- Holds the side brush's hub on its drive spindle in a robot vacuum, and turns it with 12 mN m.
- Datum: the spindle's lower end, heights measured upward. The floor is at -13.
- Hub: lies between -7 and 0, with a 5.25 mm square hole and a cross slot, 6.5 x 3.1 mm, for anything wider than the square.
- Spindle: a socket 5.2 mm square at its mouth, closing to about 5.05 at the windows. Each face has a window 3 mm wide, from 6.6 to 9.2.
- The brush is pulled off by hand to clear hair, and pushed back on, many times.
- Nothing may hang lower than -10.
- 100,000 a year.

One piece does the work of key, screw and catch. A head 15.4 mm across holds the hub from below, and a 5 mm square stem passes through the hub into the spindle, so that the two turn together.

The stem's upper part is slit, which leaves two legs about 1.4 mm thick and 9.6 mm long to the hooks. The hooks stand 6 mm across, so each leg bends in by about 0.5 mm to pass the socket. The strain at its root is 1.5 x 1.43 x 0.47 / 9.6² = 1.1%, which acetal takes repeatedly. The slit is 2.2 mm wide, so the legs have room to close.

The hooks' undersides slope at 45°. A firm pull cams them out of the windows, where square hooks would lock. The head ends 4.1 mm above the floor. In the mould, a slide forms the underside of each hook.

The model, in CadQuery:

```python
"""Brush centre. Its square stem turns the hub, and hooks into the spindle on ramps of 45 degrees: the brush pulls off by hand.

Here z is the height above the floor: the brief's datum, the spindle's lower end, lies at z = 13.
"""

from math import radians, tan
import cadquery as cq

FINE = 0.6  # degrees: ribs, bosses and bores
HUB_Z = 4.5
HUB_FACE = 6
STEM_W = 5
STEM_TOP = 22
SPINDLE_Z = 13
SLIT_W, SLIT_Z, HOOK_W, HOOK_X, HOOK_Z = 2.2, 10.5, 2.6, 3, 19.6  # the stem's two sprung legs

face, neck = HUB_Z - 0.4, STEM_W + 2 * (SPINDLE_Z - HUB_FACE) * tan(radians(FINE))
profile = [(0, face + 0.5), (2.6, face + 0.5), (2.7, face), (3.7, face), (3.8, face + 0.5), (5.3, face + 0.5), (5.4, face),
           (7.3, face), (7.7, face + 0.4), (7.7, HUB_FACE), (0, HUB_FACE)]
hook = [(HOOK_X - 0.7, HOOK_Z - 0.2), (HOOK_X, HOOK_Z + 0.5), (HOOK_X, HOOK_Z + 0.9), (HOOK_X - 0.7, STEM_TOP)]

hub = cq.Workplane("XZ").polyline(profile).close().revolve(360, (0, 0, 0), (0, 1, 0))
stem = (
    cq.Workplane("XY", origin=(0, 0, HUB_FACE))
    .placeSketch(cq.Sketch().rect(neck, neck).vertices().fillet(0.9))
    .extrude(STEM_TOP - HUB_FACE, taper=FINE)
)
hooks = (
    cq.Workplane("XZ")
    .polyline(hook + [(-x, z) for x, z in reversed(hook)])
    .close()
    .extrude(HOOK_W / 2, both=True)
)
slit = (
    cq.Workplane("XY", origin=(0, 0, SLIT_Z))
    .rect(SLIT_W, 2 * STEM_W)
    .extrude(STEM_TOP - SLIT_Z, taper=-FINE)
)

bore_r, bore_depth = (SLIT_W - 0.2) / 2, SLIT_Z - HUB_FACE - 0.3
bore = cq.Solid.makeCone(
    bore_r, bore_r - bore_depth * tan(radians(FINE)), bore_depth, cq.Vector(0, 0, SLIT_Z), cq.Vector(0, 0, -1)
)

result = hub.union(stem).union(hooks).cut(slit).cut(cq.Workplane(obj=bore))
```
